Design the plate that carries a 205 W server heatsink, machined in one clamping, 20,000 a year, within 80 x 114 mm; measure from the centre of its underside, x across and y along. Below, it takes a 50 x 70 mm copper block (corner radius 5.5 mm) sunk 0.5 mm, and above that three flat pipes, 7.8 x 2.8 x 100 mm at 12 mm pitch, all soldered with 0.1 mm to spare; aluminium fins are soldered on top. Each corner, mirrored, has an M4 stud at (29.5, 48.5) pulling down 330 N, 2 mm pegs with 3.4 x 1 mm heads underneath at (22.3, 45.3), (27.3, 42.1) and (34.4, 52.8), a 2.5 mm clip at x 19 reaching in to y 52.5, and a 1.5 mm leg at x 22.3, y 50.5 to 53.5, which swings 20° outboard about a pivot 8 mm up and must be stopped there.

The studs pull the corners down over the block, so the top is in tension. I therefore cut the pocket and the 8 mm wide, 3.4 mm deep grooves from below and leave an unbroken 1.1 mm deck in a 4.5 mm plate.

An extrusion in 6063 gives two 8 mm side rails, which raise the bending stiffness at mid-length by over 40%, and two 5 mm wide channels underneath, where the outer peg heads lie. The other heads sit in 4 mm counterbores, 1.2 mm deep. After sawing, all milling is done from the underside in one clamping. Nickel plating lets the solder wet.

Each end notch starts at x 17.5 for the clip and deepens to y 49.4 for the leg. Its outer edge at x 26 stops the leg at 20°. The stud holes are 5 mm, so an M4 stud passes freely. Two opposite corners are clipped by 4.5 mm.

CAD program (CadQuery, mm):

```python
"""Base."""

import cadquery as cq

BASE_W, BASE_L, BASE_T = 79, 113, 4.5
RAIL_W, RAIL_H = 1.8, 8
CHANNEL_X, CHANNEL_W, CHANNEL_H = 34, 5, 2.5  # extruded, so they run the whole length
DIE_R = 0.4  # corners of the extrusion
SHOULDER_X, SHOULDER_Y = 29.5, 55.5
NOTCH_IN, NOTCH_OUT, NOTCH_Y, NOTCH_R = 17.5, 26, 51.7, 1.6
LEG_NOTCH_IN, LEG_NOTCH_Y = 20.8, 49.4  # the notch is deeper here, for the leg
CORNER_CLIP = 4.5
STUD_X, STUD_Y = 29.5, 48.5  # over the studs of the LGA4189 bolster plate
STUD_HOLE = 5  # the stud comes up through it
PEG_HOLE, STAKE_SEAT_D, STAKE_SEAT_H = 2.15, 4, 1.2  # for the pegs and their heads
LID_W = 50
LID_L = 70
LID_R = 5.5
POCKET_H = 0.5
PIPE_W = 7.8
PIPE_T = 2.8
PIPE_PITCH = 12
PIPES = 3
SOLDER_GAP = 0.1  # beside block and pipes, and for the scatter of the pipes' thickness
GROOVE_W, GROOVE_H = PIPE_W + 2 * SOLDER_GAP, POCKET_H + PIPE_T + SOLDER_GAP
GROOVE_L, GROOVE_R = 101, 1
PIVOT_X = -7.2
TOWER_PEGS = [(PIVOT_X, -3.2, STAKE_SEAT_H), (-2.2, -6.4, STAKE_SEAT_H)]
PEGS = [*TOWER_PEGS, (4.9, 4.3, CHANNEL_H)]
CORNERS = [(1, 1), (-1, -1), (-1, 1), (1, -1)]  # signs of x and y


def in_corners(x, y):
    """A point measured from the stud, mirrored into all four corners of the base."""
    return [(sx * (STUD_X + x), sy * (STUD_Y + y)) for sx, sy in CORNERS]


def peg_places(pegs):
    return [at for x, y, _ in pegs for at in in_corners(x, y)]


def base_section():
    """Corners of the extruded section."""
    side, inner, outer = BASE_W / 2, CHANNEL_X - CHANNEL_W / 2, CHANNEL_X + CHANNEL_W / 2
    half = [(inner, 0), (inner, CHANNEL_H), (outer, CHANNEL_H), (outer, 0), (side, 0),
            (side, RAIL_H), (side - RAIL_W, RAIL_H), (side - RAIL_W, BASE_T)]
    return half + [(-x, z) for x, z in reversed(half)]


def make_profile():
    return (
        cq.Workplane("XZ")
        .polyline(base_section())
        .close()
        .extrude(BASE_L / 2, both=True)
        .edges("|Y")
        .fillet(DIE_R)
    )


outline = cq.Workplane("XY").box(BASE_W, BASE_L, RAIL_H, centered=(True, True, False))
for inner, outer, y in ((NOTCH_IN, NOTCH_OUT, NOTCH_Y), (LEG_NOTCH_IN, NOTCH_OUT, LEG_NOTCH_Y), (SHOULDER_X, BASE_W, SHOULDER_Y)):
    notches = (
        cq.Workplane("XY")
        .rarray(inner + outer, 2 * BASE_L, 2, 2)
        .rect(outer - inner, 2 * (BASE_L - y))
        .extrude(RAIL_H)
        .edges("|Z")
        .fillet(NOTCH_R)
    )
    outline = outline.cut(notches)
outline = outline.edges("|Z").edges("<X").edges("<Y").chamfer(CORNER_CLIP)
outline = outline.edges("|Z").edges(">X").edges(">Y").chamfer(CORNER_CLIP)

base = make_profile().intersect(outline)

# Pipe grooves, and the block's pocket under them
grooves = (
    cq.Workplane("XY")
    .rarray(PIPE_PITCH, 1, PIPES, 1)
    .slot2D(GROOVE_L, GROOVE_W, 90)
    .extrude(GROOVE_H)
    .faces(">Z")
    .edges()
    .fillet(GROOVE_R)
)
pocket = (
    cq.Workplane("XY")
    .rect(LID_W + 2 * SOLDER_GAP, LID_L + 2 * SOLDER_GAP)
    .extrude(POCKET_H)
    .edges("|Z")
    .fillet(LID_R + SOLDER_GAP)
)
base = base.cut(grooves).cut(pocket)

# Holes for studs and pegs; the outer peg's head lies in the channel
stud_holes = cq.Workplane("XY").pushPoints(in_corners(0, 0)).circle(STUD_HOLE / 2).extrude(RAIL_H)
peg_holes = cq.Workplane("XY").pushPoints(peg_places(PEGS)).circle(PEG_HOLE / 2).extrude(RAIL_H)
stake_seats = cq.Workplane("XY").pushPoints(peg_places(TOWER_PEGS)).circle(STAKE_SEAT_D / 2).extrude(STAKE_SEAT_H)
base = base.cut(stud_holes).cut(peg_holes).cut(stake_seats)

result = base
```
